- Carries the front edge of a shelf for four battery units, and stops the units of the row below from being pulled right out by accident.
- It is welded between two posts that stand 450 mm apart.
- Datum: the lower front edge of the shelf. Units below slide past with their tops 16.8 under it. Their spring catches reach up to 9.6 under it and must butt against the bar's rear face.
- With a unit home, its catch stands 333 behind the datum and its centre of mass 373 behind. Drawn to the stop, the unit must still rest on its shelf.
- Each unit weighs 225 N, shared by front and rear supports. With one unit drawn, the front takes about 550 N.
- A hard pull on a stopped unit: 250 N forward.
- Indoors, up to 95% humidity. 9,000 a year.

The bar works in a slot of 16.8 mm: tall enough to bear the shelf and catch the units below, low enough to let them pass. I take 14 mm square bar in S235, sawn to 450, welded in and powder coated with the frame.

- **Height.** 14 leaves 2.8 over the units and overlaps their catches by 14 − 9.6 = 4.4.
- **Sag.** With 550 N taken as evenly spread and the ends as free, it is 5 × 550 × 450³ / (384 × 210,000 × 3201) = 1 mm, so the units still slide.
- **Stress.** The load gives 550 × 450 / 8 / 457 = 68 MPa, and a pull at mid-span 250 × 450 / 4 / 457 = 62 MPa. Together they make 130 MPa at one corner, against a yield of 235.
- **Depth.** The stop acts after 333 − 14 = 319 mm. The unit's centre is then 54 behind the shelf's front edge, so it doesn't tip out.

The square section gives the catches a flat face to butt on.

CAD program (FreeCAD, mm):

```python
"""Shelf bar. The origin is its centre, 7 behind and 7 under the shelf's lower front edge; y runs to the rear, z up."""

import FreeCAD as App
import Part
from FreeCAD import Vector

OPENING = 450  # clear width of a 19 in rack, EIA-310
POST_IN = OPENING / 2
SHELF_BAR = 14

result = Part.makeBox(
    OPENING, SHELF_BAR, SHELF_BAR, Vector(-POST_IN, -SHELF_BAR / 2, -SHELF_BAR / 2)
)
Part.show(result)
```
